- Turning dish, in which packages up to 12 mm square are dipped into a flux film 0.2 thick.
- Datum: top of the motor's bracket z 0, motor's axis x 0, y 0.
- Shaft: 5 across with a flat 2 from the axis, tip at z 17. The dish must come off for cleaning.
- Scraper, fixed: lower edge at z 23.2, at x 31 to 33, from y 0 to -40. Its arm passes over the rim at z 29 and goes down outside, beyond y -52.
- Drive: 0.12 N m, one turn a second.
- Flux is sticky and mildly acid; it is wiped out with solvent.
- 300 a year.

The film is the gap between a fixed blade and a moving floor, so the floor must run true to the shaft. The dish is turned from one piece of 303 stainless, which flux and solvent don't attack. The hub is turned first; held by it, the floor is then cut, so both share one axis.

The floor lies at z 23, 0.2 under the blade. It is 3 thick, with a rim 4 high and 2 wide that stays 2 below the scraper's arm. At 110 across, the dish clears the scraper's post by over 5. Inside the rim are 106, so the blade's whole edge works and levels a ring from about radius 32 to 50. A 12 mm package fits in it.

The hub is 20 across, with a blind bore of 5.02 that keeps flux off the shaft. One M4 screw from the side bears on the flat. The bore alone, 0.02 wider than the shaft, would neither hold the dish nor turn it, so an M4 thread runs through one side of the hub into the bore, at z 11, which is 9 above the hub's lower end. With the scraper taken off and this screw loosened, the dish lifts off.

The part in CadQuery (millimetres):

```python
"""Flux dish. Here z 0 is the hub's lower end, 2 above the top of the motor's bracket."""

import cadquery as cq

NEMA_SHAFT = (5, 20)
DISH = (110, 25, 21)

d, high, floor = DISH
dish = (
    cq.Workplane("XY")
    .circle(20 / 2)
    .extrude(floor - 3)
    .faces(">Z")
    .workplane()
    .circle(d / 2)
    .extrude(high - (floor - 3))
    .faces(">Z")
    .workplane()
    .hole(d - 4, high - floor)
)
shaft_bore = cq.Workplane("XY").circle((NEMA_SHAFT[0] + 0.02) / 2).extrude(16)
# M4 thread for the screw on the shaft's flat, drawn 4 across; it starts within the bore and leaves one side of the hub
screw_hole = cq.Workplane("YZ").center(0, 9).circle(4 / 2).extrude(12)
dish = dish.cut(shaft_bore).cut(screw_hole)

result = dish
```
